Stacked 69 mm long, copies of this part form the fixed iron of a six-pole servo motor, whose field alternates at up to 400 Hz. The stack sits in a 60 mm ± 0.015 mm bore of an aluminium housing and must hold 7.4 Nm there by itself up to 130 °C; inside it turns a rotor of 35.2 mm diameter, each pole of which sends about 0.75 mWb through the stack from a 50° magnet. Eighteen coil sides, evenly spaced, each need 29 mm² inside a 0.2 mm liner, a fixture must be able to set the stack's angle, and one motor takes 69 mm of stack, 6,000 motors a year.

A field alternating at 400 Hz calls for thin insulated sheets, here 0.5 mm M400-50A, 138 to a stack. At 828,000 a year they come off a progressive die.

The outside is 60.1 mm, so the stack is shrunk into the housing. The loosest pair starts 0.075 mm tight and keeps about 0.01 mm at 130 °C. The 36 mm bore leaves a 0.4 mm air gap.

Teeth are 3 mm wide with parallel sides. A tooth takes 20° of a 50° magnet's flux, 0.30 mWb over 207 mm², or about 1.5 T. The ring behind the slots is 3.25 mm and carries half a pole's flux at about 1.7 T, so there is little iron to spare. The slots between have round bottoms, which suit a folded liner, and 1.8 mm mouths.

A 2 mm notch in the rim clocks the stack. It lies behind a tooth, where the ring is deepest.

CAD program (FreeCAD, mm):

```python
"""Stator lamination."""

from math import cos, radians, sin, tan
import FreeCAD as App
import Part
from FreeCAD import Vector

LEAD = 0.5
SHEET_T = 0.5
STATOR_D, STATOR_BORE = 60, 36
SHRINK_FIT = 0.1  # sheets blanked within 0.01, in a JS7 seat: still tight at 130 C
NOTCH_W, NOTCH_DEPTH = 2, 1.5  # clocks the sheets in the stack, and the stack on the shrinking fixture
SLOTS, TOOTH_W, SLOT_MOUTH, SLOT_FROM, SLOT_TO, TIP_R = 18, 3, 1.8, 18.9, 26.8, 0.25
SLOT_PITCH = 360 / SLOTS
SLOT_CENTRE = (SLOT_TO + TOOTH_W / 2) / (1 + sin(radians(SLOT_PITCH / 2)))  # of the round bottom
SLOT_R = SLOT_TO - SLOT_CENTRE
FIRST_SLOT = 30


def polar(r, angle):
    return r * cos(radians(angle)), r * sin(radians(angle))


def slot_half_width(x, liner=0.0):
    """Half the width of a stator slot at x, between parallel teeth."""
    half = radians(SLOT_PITCH / 2)
    return x * tan(half) - (TOOTH_W / 2 + liner) / cos(half)


def pear(liner, start):
    """A face of the round-bottomed slot from x = start outward, inside a lining of that thickness."""
    radius = SLOT_R - liner
    dx, dy = polar(radius, 90 + SLOT_PITCH / 2)
    half = slot_half_width(start, liner)
    low, high = Vector(SLOT_CENTRE + dx, -dy, 0), Vector(SLOT_CENTRE + dx, dy, 0)
    bottom = Part.Arc(low, Vector(SLOT_CENTRE + radius, 0, 0), high).toShape()
    sides = Part.makePolygon([high, Vector(start, half, 0), Vector(start, -half, 0), low])
    return Part.Face(Part.Wire([bottom, *sides.Edges]))


def upright_edges(shape):
    return [e for e in shape.Edges if e.BoundBox.ZLength > SHEET_T / 2]


def key_notch():
    """The notch in the sheet's rim; along +x."""
    notch = Part.makeBox(NOTCH_DEPTH + LEAD, NOTCH_W, SHEET_T, Vector(STATOR_D / 2 - NOTCH_DEPTH, -NOTCH_W / 2, 0))
    return notch.makeFillet(0.5, [e for e in upright_edges(notch) if e.CenterOfMass.x < STATOR_D / 2])


origin, axis = Vector(0, 0, 0), Vector(0, 0, 1)

slot = pear(0, SLOT_FROM).extrude(Vector(0, 0, SHEET_T))
mouth = Part.makeBox(2, SLOT_MOUTH, SHEET_T, Vector(SLOT_FROM - 2, -SLOT_MOUTH / 2, 0))
slot = slot.fuse(mouth).removeSplitter()
slot = slot.makeFillet(TIP_R, [e for e in upright_edges(slot) if abs(e.CenterOfMass.x - SLOT_FROM) < 1e-4])

sheet = Part.makeCylinder((STATOR_D + SHRINK_FIT) / 2, SHEET_T).cut(key_notch())
sheet = sheet.rotated(origin, axis, -FIRST_SLOT)  # behind a tooth
sheet = sheet.cut(Part.makeCylinder(STATOR_BORE / 2, SHEET_T))
sheet = sheet.cut([slot.rotated(origin, axis, i * SLOT_PITCH) for i in range(SLOTS)])

result = sheet
Part.show(result)
```
